Two ball bearings share a 15 mm shaft, and a screw at the shaft's end clamps their inner rings with 9 kN. Something must hold these rings 9 mm apart and pass the force on squarely. The inner rings are 20.4 mm across and the outer rings start right beside them; the outer rings stand still in a housing with a 28 mm bore. The shaft is pushed in with one bearing already on it, so the part has to slide on easily. It runs in a robot's wrist drive at about 800 rpm, and 1,500 are needed a year.

This is a plain sleeve, and its two end faces do the work: if they aren't parallel, the clamp force bends the shaft. It is bored and parted from bar and then faced to its 9 mm length.

Outside it is 19 mm, so it stays on the inner rings and can't touch the outer ones. The bore is 15.1 mm, a free fit on the shaft, with a 0.5 mm lead-in at both ends so that it threads on either way round.

The lead-ins leave about 80 mm² of end face, and 9 kN on that is some 112 MPa. Free-cutting steel takes this without hardening and turns quickly. Blackening protects it and hardly changes the length.

CAD program (build123d, mm):

```python
"""Idler spacer."""

from build123d import *

LEAD_IN = 0.5
CARRIER_Z = (-7, 21)
IDLER_D = 15
IDLER_BEARING = (32, 9)
IDLER_HEAD = (19, 2.5)
UP = (Align.CENTER, Align.CENTER, Align.MIN)


def turned(*profile):
    """A body of revolution about z through (radius, height) corners."""
    with BuildPart() as body:
        with BuildSketch(Plane.XZ):
            Polygon(*profile, align=None)
        revolve(axis=Axis.Z)
    return body.part


def through_seat(across, low, high):
    """A bore with a lead-in at each end."""
    r = across / 2
    return turned((0, low), (r + LEAD_IN, low), (r, low + LEAD_IN), (r, high - LEAD_IN), (r + LEAD_IN, high), (0, high))


IDLER_SPACER = (IDLER_HEAD[0], IDLER_D + 0.1, CARRIER_Z[1] - CARRIER_Z[0] - 1 - 2 * IDLER_BEARING[1])  # outside, bore, length

outside, bore, length = IDLER_SPACER
with BuildPart() as spacer:
    Cylinder(outside / 2, length, align=UP)
    add(through_seat(bore, 0, length), mode=Mode.SUBTRACT)

result = spacer.part
```
